In a swing-out centrifuge, the bucket carries a plastic tube holder, 83.6 mm across and 62 mm high with a 10 mm radius round its foot. The holder lifts out upwards. Its underside must lie at least 65 mm below the pivot axis.

You hang on two fixed pins of 24 mm diameter, on one axis. Their inner ends, chamfered by 0.8 mm, are 89.6 mm apart, and the cheeks that hold them 106 mm. The bucket must lift off upwards by hand and swing freely through 90 degrees. The chamber's wall is 88 mm from the pivot axis: stay 5 mm clear of it at every angle.

At 4,700 rpm a full place weighs 1,100 g, cap included, and pulls 32 kN on its pins. The top takes a sealing screw cap, whose thread and seal are yours to set. Parts see broken samples, 121 °C autoclaving and 50,000 runs. Quantity: 3,200 a year.

Low weight counts twice here, because the bucket loads its own pins. I choose 7075-T6 aluminium, turned in two chuckings, milled at the flats and grooves, then anodised.

The bore is 84 mm and the wall 2.5 mm. Even the full 32 kN over that ring is only 47 MPa. The floor bends under the load, so it is 7 mm thick, with its inside 69 mm below the pivots. An outer corner of 15 mm radius keeps the farthest point 82.8 mm from the pivot.

A 109 mm collar carries the pull, with flats that clear the cheeks by 0.3 mm. Its grooves are 24.1 mm wide and open below, so the bucket drops onto the pins. They end at 44.6 mm from the middle, just outside the 44.5 mm body, and never cut the wall. About 10 mm of collar stays above each pin. The groove's corner is the most stressed spot, and sets the life to be proved by spinning.

The neck has an M90 x 1.5 thread above an O-ring groove.

The model, in build123d:

```python
"""Bucket."""

from build123d import *

CUT = Mode.SUBTRACT
FORK = 53
PIN_D = 24
PIN_HEAD = 8.2
BUCKET_D, BUCKET_BORE, BUCKET_END, BUCKET_FLOOR, BUCKET_CORNER, FLOOR_CORNER = 89, 84, -76, -69, 15, 10
COLLAR_D = 109
COLLAR_FLAT = FORK - 0.3
COLLAR_UNDER = -6
COLLAR_TOP = 22
NECK_D = 90
NECK_TOP = 31
GLAND_D = 87.3
GLAND_Z = (COLLAR_TOP + 1, COLLAR_TOP + 3.7)
BUCKET_PROFILE = [(BUCKET_D / 2, BUCKET_END, BUCKET_CORNER), (BUCKET_D / 2, COLLAR_UNDER - 9), (COLLAR_D / 2, COLLAR_UNDER), (COLLAR_D / 2, COLLAR_TOP - 5),
                  (COLLAR_D / 2 - 3, COLLAR_TOP), (NECK_D / 2, COLLAR_TOP), (NECK_D / 2, GLAND_Z[0]), *[(GLAND_D / 2, z) for z in GLAND_Z], (NECK_D / 2, GLAND_Z[1]),
                  (NECK_D / 2, NECK_TOP - 0.8), (NECK_D / 2 - 0.8, NECK_TOP), (BUCKET_BORE / 2, NECK_TOP), (BUCKET_BORE / 2, BUCKET_FLOOR, FLOOR_CORNER)]
GROOVE_W, GROOVE_FLOOR, GROOVE_CORNER = PIN_D + 0.1, FORK - PIN_HEAD - 0.2, 1


def rounded(points):
    """A face from corners (x, y) or (x, y, radius)."""
    face = Face(Wire.make_polygon([p[:2] for p in points]))
    for x, y, radius in (p for p in points if len(p) == 3):
        face = face.fillet_2d(radius, [face.vertices().sort_by_distance((x, y, 0))[0]])
    return face if face.normal_at().Z > 0 else -face


def turned(profile, solid=False):
    """A profile of (r, z) corners revolved about z; solid closes it on the axis."""
    with BuildPart() as body:
        with BuildSketch(Plane.XZ):
            add(rounded([(0, profile[0][1]), *profile, (0, profile[-1][1])] if solid else profile))
        revolve()
    return body.part


with BuildPart() as groove:  # open below; its round end is centred on the pivot, a running fit on the greased pin
    with BuildSketch(Plane.XZ.offset(GROOVE_FLOOR)):
        with Locations((0, GROOVE_W / 2 - 30)):
            SlotOverall(60, GROOVE_W, rotation=90)
    extrude(amount=10)
    fillet(groove.edges().group_by(Axis.Y)[-1], GROOVE_CORNER)
with BuildPart() as bucket:
    add(turned(BUCKET_PROFILE, solid=True))
    Box(2 * COLLAR_D, 2 * COLLAR_FLAT, 2 * COLLAR_D, mode=Mode.INTERSECT)
    with PolarLocations(0, 2):
        add(groove.part, mode=CUT)

result = bucket.part
```
